A hand-held laboratory instrument has a power socket behind an opening in the top end of its handle. This part closes the opening whenever no lead is plugged in.
- Opening: 11.5 mm wide and 8.8 mm high, through a 1.8 mm wall.
- The outer face leans about 13°, so that the edge away from the display stands 2.1 mm further out. The part should lie flush with it, within 0.3 mm.
- Two shells meet across the opening, 5.4 mm from its display-side edge, and may leave a small step there.
- A circuit board ends 3.5 mm inside the outer face, measured at the display-side edge.
- It must stay in while the instrument is handled and wiped with 70% ethanol, yet come out with a fingernail at roughly 7 N.
- 6,000 a year.

A plug that must seal across a seam and still come out by fingernail should be soft. I take silicone, which bears ethanol, and press it in a shut mould.

The body is 11.8 × 9.1 mm, 0.15 mm over the opening on every side. That squeeze holds it and takes up a small step where the shells meet. It is 2 mm thick, and both faces slope with the handle's end, so the outside lies within 0.3 mm of the skin.

Behind the wall the plug widens to 12.7 mm, which gives a lip of 0.6 mm on the left and right. The lip has to fold before the cap comes out, which guards against it working loose. It is 0.9 mm thick, and the whole cap reaches 2.8 mm in, short of the board at 3.5 mm.

A nick 6 mm wide and about 1 mm deep in the outer face gives the fingernail its hold.

The model, in OpenSCAD:

```openscad
// Socket cap. A soft bung, flush in the opening over the power socket and drawn 0.15 into its sides
// y points out of the handle and z toward the display. The opening's display-side edge meets the outer face at y = 61, z = -8.1

$fn = 96;

USB_B = 11.5;  // takes a micro-USB plug's body, 10.6 x 8.5
USB_LOW = -16.9;
USB_HIGH = -8.1;
CAP_V = 61;

high = USB_HIGH + 0.15;
low = USB_LOW - 0.15;
lean = 1.9;

// An outline in y and z, extruded evenly to both sides of x = 0.
module slab(outline, thickness) {
    rotate([90, 0, 90])
        linear_extrude(height = thickness, center = true)
            polygon(outline);
}

module leaning_slab(start, end, width) {
    slab([[start, high], [end, high], [end + lean, low], [start + lean, low]], width);
}

difference() {
    union() {
        leaning_slab(CAP_V - 2, CAP_V, USB_B + 0.3);
        leaning_slab(CAP_V - 2.8, CAP_V - 1.9, USB_B + 1.2);
    }

    // nail nick
    translate([0, CAP_V + 1, high - 2.1])
        cube([6, 3.4, 1.2], center = true);
}
```
